A mower's drive wheel is carried and turned by this piece. Positions in mm along the axis, from the inner face of the inner bearing, outward positive.
- Bearings 12 x 28 x 8 at 0 to 8 and 18 to 26, with a loose spacer between. They are pressed on from the outer end. Inner rings are 17.1 across.
- A standard retaining ring for 12 mm shafts holds them at 26.
- Lip seal for 12 mm, at 29 to 36.
- Inner end: a floating coupling disc, 20 across, has its face at -5.7. A tongue 5 wide and 3.4 high across its full width points outward. The hole round this end is 23 across.
- Outer end: wheel hub at 39 to 55, bore 12.1 with two flats 10.1 apart. An M6 screw clamps the wheel and reaches in to 43.6.
- Torque 8 N m at peak; 300 N across the axis at 33.
- Wet outside the seal.
- 20,000 a year.

Bending is mild: 300 N acts 11 mm beyond the outer bearing's middle, which gives 3.3 N m and 20 MPa in 12 mm. Torsion at the flats counts more. Taken as a 10 mm round with a 6 mm hole, 8 N m gives 47 MPa. Stainless 303 carries both, resists the wet end and turns freely.

The shaft is turned from bar, then slot and flats are milled. Two seats are ground to 12.005 mm for a light press. Between and beyond them the diameter is 11.96 mm, so a bearing needs pressing only over the seats, and the seal has a ground track.

The inner end swells to 20 mm to give the coupling's tongue its full length, in a slot 5.1 wide and 3.4 deep. A step of 16.5 mm carries the inner ring and keeps the large head 1 mm clear of the bearing.

The flats begin at 39, and their step stops the hub. The shaft ends 0.2 mm inside the hub, so the screw clamps the wheel and not the shaft's end.

CAD program (CadQuery, mm):

```python
"""Wheel shaft. Z points outward along the axle from the middle of the mower; the inner face of the inner bearing, the brief's zero, lies at z = 168."""

import cadquery as cq

JOURNAL_GRIP = 0.005
SHAFT_RELIEF = 0.04
DISH_Z = 207
HUB_L = 16
HUB_FLATS = 10
GEAR_SHAFT_L = 22
FLAT_L = 16
PAD_Y = 139.5
SHAFT_D = 12
BEARING_W = 8
BEARING_AT = 168
SPACER_L = 10
CLIP_AT = BEARING_AT + 2 * BEARING_W + SPACER_L
SHAFT_GROOVE_D = 11.5
SHAFT_GROOVE_W = 1.1
SHOULDER_D = 16.5
COUPLING_D = 20
COUPLING_L = 13.5
SLIDER_T = 3
TONGUE_W = 5
TONGUE_H = 3.4
COUPLING_PLAY = 0.1
COUPLING_GAP = 0.3
COUPLING_AT = PAD_Y + GEAR_SHAFT_L - FLAT_L
SLIDER_AT = COUPLING_AT + COUPLING_L + COUPLING_GAP
SHAFT_AT = SLIDER_AT + SLIDER_T + COUPLING_GAP
SHAFT_END, SHAFT_TAP, SHAFT_DRILL = DISH_Z + HUB_L - 0.2, 14, 17


def shaft_rounds():
    """The wheel shaft's ground diameters, each from and to: seat, relief, seat, and the track of the seal."""
    seat, slim = SHAFT_D + JOURNAL_GRIP, SHAFT_D - SHAFT_RELIEF
    return [
        (seat, BEARING_AT, BEARING_AT + BEARING_W),
        (slim, BEARING_AT + BEARING_W, CLIP_AT - BEARING_W),
        (seat, CLIP_AT - BEARING_W, CLIP_AT),
        (slim, CLIP_AT + SHAFT_GROOVE_W, SHAFT_END - 1.5),
    ]


head, shoulder, groove = COUPLING_D / 2, SHOULDER_D / 2, SHAFT_GROOVE_D / 2
*seats, track = [[(d / 2, a), (d / 2, b)] for d, a, b in shaft_rounds()]

shaft = (
    cq.Workplane("XZ")
    .polyline([
        (0, SHAFT_AT),
        (head - 0.4, SHAFT_AT),
        (head, SHAFT_AT + 0.4),
        (head, BEARING_AT - 1),
        (shoulder, BEARING_AT - 1),
        (shoulder, BEARING_AT),
        *(c for seat in seats for c in seat),
        (groove, CLIP_AT),
        (groove, CLIP_AT + SHAFT_GROOVE_W),
        *track,
        (SHAFT_D / 2 - 0.7, SHAFT_END),
        (0, SHAFT_END),
    ])
    .close()
    .revolve(360, (0, 0), (0, 1))
)

end = cq.Workplane("XY", origin=(0, 0, SHAFT_END))
shaft = shaft.cut(end.circle(6 / 2).extrude(-SHAFT_TAP)).cut(end.circle(5 / 2).extrude(-SHAFT_DRILL))  # M6

flats = (
    cq.Workplane("XY", origin=(0, 0, DISH_Z))
    .rarray(1, head + HUB_FLATS / 2, 1, 2)
    .rect(2 * head, head - HUB_FLATS / 2)
    .extrude(SHAFT_END - DISH_Z)
)
shaft = shaft.cut(flats)

slot = (
    cq.Workplane("XY", origin=(0, 0, SHAFT_AT))
    .rect(2 * COUPLING_D, TONGUE_W + COUPLING_PLAY)
    .extrude(TONGUE_H)
)
shaft = shaft.cut(slot)

result = shaft
```
